To align a wafer, a prober's chuck turns 7.5° each way on its spindle, driven 44:1 by a single-start steel worm of module 1 and 14 mm pitch diameter with at most 0.78 Nm at the spindle; 150 wheels a year, at 18 to 28 °C. Measured up from the top of the spindle's bearing, the worm's axis crosses at 7 mm, 29 mm in front of the spindle's, and the wheel fills the 20 mm spindle's length from the bearing's inner ring, 26 mm across, to a shoulder at 18 mm, so that the bearing is clamped through it. Around it the bearing's retainer, with a 31 mm bore, and its screw heads reach up to 3.2 mm; on top, at 10 mm, the wheel takes a home vane and the post of an 8 N spring that holds the teeth on one flank, both by M3 at 17.5 mm radius, 60° apart.

With module 1 and 44 teeth the pitch diameter is 44 mm, which gives the 29 mm centre distance with the 14 mm worm. I turn the wheel from CuSn12 bronze, which runs well on a steel worm, and hob the teeth at the worm's lead angle of 4.1°.

The toothed rim is 6 mm wide, centred on the worm. At 0.78 Nm a tooth takes 0.78 / 0.022 = 35 N, or about 20 N/mm² at its 2 mm thick root if it presses at the tip, 2.25 mm out. The teeth are cut with 0.1 mm of backlash, which does no harm as the spring holds them on one flank.

Below the rim a 24 mm hub, 4 mm high, passes through the retainer's bore and lifts the teeth clear of its screw heads. Above, a 28 mm hub reaches the spindle's shoulder and centres the vane. It also has an M4 hole for a set screw, which keeps the wheel from slipping round if the clamping is not enough. The bore is 20.04 mm, so the wheel slides on.

The model, in FreeCAD:

```python
"""Worm wheel. Right-handed teeth at the worm's lead angle. Heights count from the floor under the prober; the top of the spindle's bearing is at 111."""

from math import acos, cos, degrees, pi, radians, sin, tan

import FreeCAD as App
import Part
from FreeCAD import Vector


def polar(radius, *angles):
    return [Vector(radius * cos(radians(a)), radius * sin(radians(a)), 0) for a in angles]


RUN = 0.04
THETA_BEARING = (20, 26, 36, 8)
SPINDLE_SHOULDER = 129
SPINDLE_CAP = (24, 2)
LIFT_Z = (101, 111)
WORM_MODULE = 1
WHEEL_TEETH = 44
WORM_PITCH_D = 14
WORM_Z = 118
WHEEL_W = 6
WHEEL_HUB = 28
WHEEL_BACKLASH = 0.1
VANE_ANGLE = 215
VANE_HOLES = polar(17.5, VANE_ANGLE - 30, VANE_ANGLE + 30)


def rod(d, start, end):
    """Upright cylinder between two heights."""
    return Part.makeCylinder(d / 2, end - start, Vector(0, 0, start))


def gear_outline(module, teeth, backlash):
    """Involute teeth of 20 degrees, one of them on +x."""
    pitch = module * teeth / 2
    base, root, tip = pitch * cos(radians(20)), pitch - 1.25 * module, pitch + module
    involute = lambda r: tan(acos(base / r)) - acos(base / r)
    half = lambda r: degrees((pi * module / 2 - backlash) / (2 * pitch) + involute(pitch) - involute(r))
    radii = (root, pitch, tip)
    edges = []
    for a in (k * 360 / teeth for k in range(teeth)):
        rise, fall = ([polar(r, a + side * half(r))[0] for r in radii] for side in (-1, 1))
        next_foot = polar(root, a + 360 / teeth - half(root))[0]
        edges += [
            Part.Arc(*rise).toShape(),
            Part.makeLine(rise[2], fall[2]),
            Part.Arc(*reversed(fall)).toShape(),
            Part.makeLine(fall[0], next_foot),
        ]
    return Part.Wire(edges)


twist = degrees(WHEEL_W * WORM_MODULE / WORM_PITCH_D / (WORM_MODULE * WHEEL_TEETH / 2))
teeth = gear_outline(WORM_MODULE, WHEEL_TEETH, WHEEL_BACKLASH)
sections = [
    teeth.rotated(Vector(0, 0, 0), Vector(0, 0, 1), side * twist / 2).translated(Vector(0, 0, WORM_Z + side * WHEEL_W / 2))
    for side in (-1, 1)
]
wheel = Part.makeLoft(sections, True, True)

# The hub runs on below the teeth to the bearing's inner ring and above them to the shoulder
wheel = wheel.fuse(rod(SPINDLE_CAP[0], LIFT_Z[1], WORM_Z))
wheel = wheel.fuse(rod(WHEEL_HUB, WORM_Z, SPINDLE_SHOULDER))
wheel = wheel.cut(rod(THETA_BEARING[0] + RUN, LIFT_Z[1] - 1, SPINDLE_SHOULDER + 1))

# Radial screw hole on the vane's side, and the vane's two holes
wheel = wheel.cut(Part.makeCylinder(4 / 2, WHEEL_HUB, Vector(0, 0, SPINDLE_SHOULDER - 3.8), polar(1, VANE_ANGLE)[0]))
for hole in VANE_HOLES:
    wheel = wheel.cut(rod(3, WORM_Z - WHEEL_W, WORM_Z + WHEEL_W).translated(hole))

result = wheel
Part.show(result)
```
